- The hub on which a vehicle's balance beam swings about a fixed 20 mm pin.
- The beam is a 15 mm plate with a 32 mm H7 bore and four M6 threads on a 50 mm circle, at 45° to the beam.
- Datum: the beam's inner face. The pin's fork has a 63.4 mm gap, centred 30 mm outboard of that face.
- Two flanged composite bushes run on the pin: 23 mm outside, 10 mm deep in their seat, flange 30 × 1.5 mm with a radius beneath it. One sits at each end.
- Load: up to 5.9 kN across the pin. Motion: 1.8° each way, endlessly repeated.
- Both bushes must line up, or they wear at their edges.
- Dry, dusty floor level; 400 a year.

Alignment of the two bushes decides this part. It is turned from S355 bar, with spigot, flange face and both bush seats cut in one chucking, so they share one axis. A hub welded to the beam would have to be bored again afterwards.

The length is 60 mm: the fork's 63.4 mm less two 1.5 mm bush flanges leaves 0.4 mm of play. The spigot is 15 mm long, as thick as the beam, and 31.96 mm across for the 32 mm bore. Behind it a flange of 64 × 8 mm takes four M6 screws.

The bore is 23 mm right through. Of each bush's 10 mm, the chamfer at the mouth leaves 8.3 mm seated, so the mean pressure is 5,900 / (2 × 20 × 8.3) = 18 MPa, which is light for a composite bush. The barrel is 34 mm across, so its wall is 5.5 mm. A 1.7 mm chamfer at each mouth clears the radius under the bush's flange, which then seats flat.

The part in CadQuery (millimetres):

```python
"""Rocker boss. One bore takes both pivot bushes; its spigot passes through the rocker, and its flange is screwed to it."""

import math
import cadquery as cq


def sin(degrees):
    return math.sin(math.radians(degrees))


def cos(degrees):
    return math.cos(math.radians(degrees))


def ring(pcd, count, start=0):
    """Points on a bolt circle."""
    return [(pcd / 2 * cos(start + 360 * k / count), pcd / 2 * sin(start + 360 * k / count)) for k in range(count)]


CLEAR = {3: 3.4, 4: 4.5, 5: 5.5, 6: 6.6, 8: 9, 10: 11, 12: 13.5}  # ISO 273 medium
ROCKER_T = 15
BOSS_D, BOSS_L, BOSS_SPIGOT, BOSS_FLANGE, BOSS_FLANGE_T, BOSS_HOLES = 34, 60, 32, 64, 8, ring(50, 4, 45)
BUSH_D = 23
RUNNING = 0.04
BOSS_EDGE, BOSS_MOUTH = 0.8, 1.7  # chamfers; the bore's clears the radius under the flange of an ISO 3547 bush

boss = (
    cq.Workplane("XY")
    .circle((BOSS_SPIGOT - RUNNING) / 2)
    .extrude(ROCKER_T)
    .faces(">Z")
    .workplane()
    .circle(BOSS_FLANGE / 2)
    .extrude(BOSS_FLANGE_T)
    .faces(">Z")
    .workplane()
    .circle(BOSS_D / 2)
    .extrude(BOSS_L - ROCKER_T - BOSS_FLANGE_T)
    .faces("<Z or >Z")
    .edges()
    .chamfer(BOSS_EDGE)
    .faces(">Z")
    .workplane()
    .hole(BUSH_D)
    .faces("<Z or >Z")
    .edges(cq.selectors.RadiusNthSelector(0))
    .chamfer(BOSS_MOUTH)
    .faces(">Z")
    .workplane()
    .pushPoints(BOSS_HOLES)
    .hole(CLEAR[6])
)

result = boss
```
